A robot's wiring climbs one side of its lower arm and twists as the joints turn. This cover closes that side.

Coordinates are forward and up from the shoulder axis; depth counts from the arm's middle plane, to the right as one looks forward.
- The seat is a flat rim at depth 72. Its outline runs round hubs of radius 65 at (0, 0) and 58 at (0, 400), with a straight back, and hollows in front to 43.5 mm at height 118 (radius 120) and 37 mm at height 330 (radius 45).
- M5 threads, 8.3 mm deep, at (0, −59.5), (55.5, 24), (37.5, 134), (34, 247), (41, 362), (33, 441), (−22.5, 447.5), (−55, 247), (−57, 134) and (−59, 24).
- Wiring and a bonded glide strip need clear room to depth 87 in the middle.
- Nothing may pass depth 105.
- Light knocks, indoors. The cover comes off for service. 1,200 a year.

This is a large, open, thin shell needed 1,200 times a year, which suits pressure die-casting in A380. It is trimmed and painted.

The wall is 2.5 mm. Its flank curves in from the rim to the face, so the shell leaves the die without side cores, and the inside stays clear to 87.5 mm over the wiring. The face lies at 90 mm. Two shallow domes over the hubs rise 1.2 mm more, to 91.2, well inside the limit. The inside stays flat beneath them, so the wall there is 3.7 mm.

Each of the ten screws sits in a notch 11.5 mm wide that opens toward the nearest edge. The notch brings the head down to a 3 mm thick seat close to the arm, so a short M5x10 is enough and no head stands proud. Because the notch is open and drafted by 2.5°, it too is formed by the die's straight pull. The outline has a straight back and a waisted front, so the cover fits this side of the arm only.

The part in build123d (millimetres):

```python
"""Cable cover. X is forward and Z up from the shoulder axis; depth runs toward -Y."""

from collections import namedtuple
from math import acos, atan2, cos, degrees, hypot, pi, sin
from build123d import *

ARM_LENGTH = 400
WORLD = Location()
FAR = Rot(-90, 0, 0)


def up(z):
    return Pos(0, 0, z)


def spots(at, z, points):
    """Places on one level of a frame."""
    return [at * Pos(u, v, z) for u, v in points]


def normal(a, b):
    """The outward direction of the tangent from one circle of a chain to the next."""
    return atan2(b[1] - a[1], b[0] - a[0]) - acos((a[2] - b[2]) / hypot(b[0] - a[0], b[1] - a[1]))


Notches = namedtuple("Notches", "at rim points screw width seat height")  # for a cover's screws
CLEAR = {3: 3.4, 4: 4.5, 5: 5.5, 6: 6.6, 8: 8.4, 10: 12, 12: 12.3}
COVER_WALL = 2.5
NOTCH_DRAFT = 2.5
CHEEK_OUT = 72
ARM_HALF = 90
ARM_SIDE = [(0, 0, 65), (163.5, 118, -120), (82, 330, -45), (0, ARM_LENGTH, 58)]
ARM_COVER_CROWN = [(CHEEK_OUT, 0.3), (76, 1), (80.5, 3.4), (85, 8.6), (88.3, 14.5), (ARM_HALF, 19)]
ARM_COVER_ROOM = [(CHEEK_OUT, 2.9), (75.3, 3.6), (79.1, 5.8), (83.1, 10.4), (86, 15.6), (ARM_HALF - COVER_WALL, 19.7)]
ARM_COVER_DOMES, DOME_RISE, DOME_FLANK = [(0, 43), (ARM_LENGTH, 37)], 1.2, 8  # height on the arm, radius
ARM_COVER_SCREWS = [(0, -59.5), (55.5, 24), (37.5, 134), (34, 247), (41, 362), (33, 441), (-22.5, 447.5), (-55, 247), (-57, 134), (-59, 24)]


def far_side(points):
    """Points of a side view, as the far side's frame sees them."""
    return [(u, -v) for u, v in points]


ARM_NOTCHES = Notches(FAR * up(CHEEK_OUT), [(u, -v, r) for u, v, r in reversed(ARM_SIDE)], far_side(ARM_COVER_SCREWS), 5, 11.5, 3, ARM_HALF - CHEEK_OUT)


def outline(chain, inset=0.0):
    """The face inside a chain."""
    discs = [(u, v, r - inset) for u, v, r in chain]
    if len(discs) == 1:
        return Pos(*discs[0][:2]) * Face(Wire.make_circle(discs[0][2]))
    normals = [normal(a, b) for a, b in zip(discs, discs[1:] + discs[:1])]

    def rim(k, angle):
        u, v, r = discs[k % len(discs)]
        return u + r * cos(angle), v + r * sin(angle)

    edges = []
    for k, leave in enumerate(normals):
        arrive = normals[k - 1]
        swept = (leave - arrive) % (2 * pi) - (2 * pi if discs[k][2] < 0 else 0)
        edges.append(Edge.make_three_point_arc(rim(k, arrive), rim(k, arrive + swept / 2), rim(k, leave)))
        edges.append(Edge.make_line(rim(k, leave), rim(k + 1, leave)))
    return Face(Wire(edges))


def softened(chain, inset, least=3):
    """The same chain, with each square corner eased so that it keeps a radius at this inset."""
    middle = sum(u for u, _, _ in chain) / len(chain)
    ease = [max(inset + least - r, 0) if r > 0 else 0 for _, _, r in chain]
    return [(u + (e if u < middle else -e), v - (e if v > 0 else -e), r + e) for (u, v, r), e in zip(chain, ease)]


def side(y):
    """A link's side view at y."""
    return Plane.XZ.offset(-y)


def half_section(points):
    """A face through (radius, level) points, to revolve about z."""
    return Face(Wire.make_polygon([(r, 0, z) for r, z in points]))


def closed(rows):
    """The half section of a solid whose flank runs through rows."""
    return half_section([(0, rows[0][1]), *rows, (0, rows[-1][1])])


def prism(chain, z0, z1, at=WORLD, inset=0.0, taper=0.0, mode=Mode.ADD):
    extrude(at * up(z0) * outline(chain, inset), z1 - z0, taper=taper, mode=mode)


def sink(d, depth, places):
    with Locations(*places):
        Cylinder(d / 2, depth, align=(Align.CENTER, Align.CENTER, Align.MAX), mode=Mode.SUBTRACT)


def crowned(chain, crown, stock=0.0):
    """A side outline lofted through a crown; stock is what the casting has more on its face."""
    with BuildPart() as body:
        loft([side(y + stock * y / crown[-1][0]) * outline(softened(chain, inset), inset) for y, inset in crown])
    return body.part


def cover(skin, room, notches):
    """A thin shell with a notch for each screw, open toward the nearest edge."""
    rim, r = outline(notches.rim).outer_wire(), notches.width / 2
    places = []
    for u, v in notches.points:
        edge = rim.closest_points(Vertex(u, v, 0))[0]
        places.append(notches.at * Pos(u, v) * Rot(0, 0, degrees(atan2(edge.Y - v, edge.X - u))))
    notch = [(0, 0, r), (notches.width, 0, r)]
    with BuildPart() as shell:
        add(skin)
        with BuildPart(mode=Mode.SUBTRACT):
            add(room)
            for at in places:
                prism(notch, -1, notches.height, at, -COVER_WALL, -NOTCH_DRAFT, Mode.SUBTRACT)
        for at in places:
            prism(notch, notches.seat, notches.height, at, taper=-NOTCH_DRAFT, mode=Mode.SUBTRACT)
        sink(CLEAR[notches.screw], notches.seat, spots(notches.at, notches.seat, notches.points))
    return shell.part


def arm_cover_skin():
    with BuildPart() as skin:
        add(crowned(ARM_SIDE, ARM_COVER_CROWN))
        for z, r in ARM_COVER_DOMES:
            revolve(up(z) * FAR * closed([(r, ARM_HALF), (r - DOME_FLANK, ARM_HALF + DOME_RISE)]), Axis(up(z) * FAR))
    return skin.part


def make_belt_cover():
    return cover(arm_cover_skin(), crowned(ARM_SIDE, ARM_COVER_ROOM), ARM_NOTCHES)


with BuildPart() as other_hand:
    add(make_belt_cover())
    mirror(about=Plane.XZ, mode=Mode.REPLACE)

result = other_hand.part
```
